We need a pin that holds the steering stack of a skateboard truck together, 100,000 a year. Measure from the face where its head bears, along the pin.

From 0 to 15 mm it is pressed through a 9.55 mm bore in a cast aluminium baseplate, which has a shallow cone at the head end, 10.9 mm across. The head lies in a pocket 17 mm across; the deck crosses the pin's axis 8.3 mm below the bearing face, tilted by 15°. Above the bore come bushings with a 9.7 mm bore and a washer with a 9.8 mm hole. A 3/8-24 lock nut, 6.5 mm high, seats at 42 mm. Riders turn it 1.5 turns either way, and the pin must not turn with it.

Nothing may reach past 51.5 mm, or it catches on ledges. A landing can push 1,100 N sideways at 29.75 mm.

The side push bends the pin where it leaves the bore: 1,100 N x 14.75 mm = 16.2 Nm, or 191 MPa on 9.53 mm. Bolt steel 23MnB4 hardened to grade 8 has a proof stress of about 830 MPa, which leaves room for knocks. Cold heading and thread rolling suit the shape and the volume.

Splines 9.75 mm across the crests run over the first 14 mm. They cut 0.1 mm a side into the bore and stop the pin turning; a 0.8 mm taper leads them in, and they end inside the bore, clear of the bushings.

The head is 15 mm across and 4.5 mm high, which clears both pocket and deck. The 0.5 mm radius beneath it sits in the bore's cone.

At 50.8 mm long with a 0.7 mm tip chamfer, full thread reaches 50.1 mm. That is just where the nut's top stands after 1.5 turns back, so its nylon still grips.

The model, in CadQuery:

```python
"""Kingpin."""

import cadquery as cq

INCH = 25.4
SEAT_H = 15
TIP_CHAMFER = 0.7
KINGPIN_D = 3 / 8 * INCH
KINGPIN_L = 2 * INCH
HEAD_D, HEAD_H, HEAD_FILLET, HEAD_CHAMFER = 15, 4.5, 0.5, 0.6
SPLINE_D, SPLINE_L, SPLINE_LEAD = 9.75, SEAT_H - 1, 0.8  # over the crests of a knurl that cuts its way into the whole bore and keeps the pin from turning

pin = (
    cq.Workplane("XZ")
    .polyline([
        (0, -HEAD_H), (HEAD_D / 2, -HEAD_H), (HEAD_D / 2, 0), (SPLINE_D / 2, 0), (SPLINE_D / 2, SPLINE_L),
        (KINGPIN_D / 2, SPLINE_L + SPLINE_LEAD), (KINGPIN_D / 2, KINGPIN_L), (0, KINGPIN_L),
    ])
    .close()
    .revolve(360, (0, 0, 0), (0, 1, 0))
)
pin = pin.faces(">Z").edges().chamfer(TIP_CHAMFER)
pin = (
    pin.edges("%CIRCLE")
    .filter(lambda e: abs(e.Center().z) < 0.01 and e.radius() < HEAD_D / 2 - 0.01)
    .fillet(HEAD_FILLET)
)
pin = (
    pin.edges("%CIRCLE")
    .filter(lambda e: e.radius() > HEAD_D / 2 - 0.01)
    .chamfer(HEAD_CHAMFER)
)

result = pin
```
